In a four-pole servo motor this core carries the magnets on the shaft and closes their magnetic circuit.

Datum: front end of the core, z rearward along the axis; mm.

- Shaft: ground seat of 40.05, with a collar at z 0 as a stop.
- Magnets: twelve arcs, inside radius 33, each 50 long and 75.5° wide, in three rows of four from z 6 to z 156. Each row is turned 3.33° from the one before.
- Pegs: bought, 8 × 14, one in the middle of each gap between magnets, reaching out to radius 41.
- Balance rings: aluminium, bore 52, 6 thick, at z 0–6 and z 156–162.
- Torque 39 N m, reversing; 3,000 rpm; up to 130 °C.
- Low inertia matters, and so does true running.
- 1,500 a year.

The magnets turn with the core, so its flux is nearly steady and solid steel will do in place of laminations. S355 tube saves boring out a full bar.

The magnet seat is 66 mm across and the bore 40 mm, which leaves 13 mm of steel for the flux. The core is shrunk on with 0.05 mm of interference. That gives about 80 MPa, and at a friction of 0.12 over 160 mm it holds some 3,900 N m, so no key is needed.

At each end a stub of 52.1 mm, 6 mm long, takes a balance ring 0.1 mm tight, because aluminium loosens on steel as it warms. The bore and both stubs are ground.

Twelve holes, drilled 7 mm deep and reamed to 7.97 mm, hold 6 mm of each peg by a press fit; a drill alone cuts too wide for that. They are drilled and reamed in an indexing jig, since they set where every magnet sits. About 3.6 mm of steel remains under each drill point.

CAD program (OpenSCAD, mm):

```openscad
// Rotor core.

$fn = 96;
eps = 0.01;

LEAD = 1;
EDGE = 0.5;
RING_GRIP = 0.1;  // aluminium over steel: full heat takes 0.07 of it
JIG_POINT = 118;
STACK_AT = 55;
SHEETS = 300;
SHEET_T = 0.5;
SLOTS = 36;
STACK_L = SHEETS * SHEET_T;
SLOT_ANGLE = 360 / SLOTS;
POLES = 4;
MAGNET_ROWS = 3;
MAGNET_ARC = 75.5;
CORE_D = 66;
CORE_BORE = 40;
STUB_D = 52;
RING_T = 6;
PEG_DEPTH = 6;
PEG_TIGHT_D = 7.97;
MAGNET_L = STACK_L / MAGNET_ROWS;
CORE_AT = STACK_AT - RING_T;
CORE_L = STACK_L + 2 * RING_T;
MAGNET_PLACES = [
    for (row = [0 : MAGNET_ROWS - 1], pole = [0 : POLES - 1])
        [STACK_AT + row * MAGNET_L, 360 * pole / POLES + row * SLOT_ANGLE / MAGNET_ROWS]
];
PEG_PLACES = [
    for (p = MAGNET_PLACES)
        [p[0] + MAGNET_L / 2, p[1] + MAGNET_ARC / 2 + 180 / POLES]
];

// The half section through these points (diameter, z).
module section(points) {
    polygon([for (p = points) [p[0] / 2, p[1]]]);
}

// The room of a drilled hole down from z = 0, with its point.
module blind(d, depth, point) {
    rotate_extrude()
        section([[0, eps], [d, eps], [d, -depth], [0, -depth - d / 2 / tan(point / 2)]]);
}

// A place on a diameter, with its z pointing outward.
module radial(d, angle, z) {
    rotate([0, 0, angle])
        translate([d / 2, 0, z])
            rotate([0, 90, 0])
                children();
}

CORE_END = [
    [STUB_D + RING_GRIP - 2 * EDGE, 0],
    [STUB_D + RING_GRIP, EDGE],
    [STUB_D + RING_GRIP, RING_T],
    [CORE_D, RING_T]
];

bore = [
    [CORE_BORE + 2 * LEAD, CORE_L],
    [CORE_BORE, CORE_L - LEAD],
    [CORE_BORE, LEAD],
    [CORE_BORE + 2 * LEAD, 0]
];

module core() {
    difference() {
        rotate_extrude($fn = 192)
            section(concat(
                CORE_END,
                [for (k = [len(CORE_END) - 1 : -1 : 0]) [CORE_END[k][0], CORE_L - CORE_END[k][1]]],
                bore
            ));
        for (p = PEG_PLACES)
            radial(CORE_D, p[1], p[0] - CORE_AT)
                blind(PEG_TIGHT_D, PEG_DEPTH + 1, JIG_POINT);
    }
}

core();
```
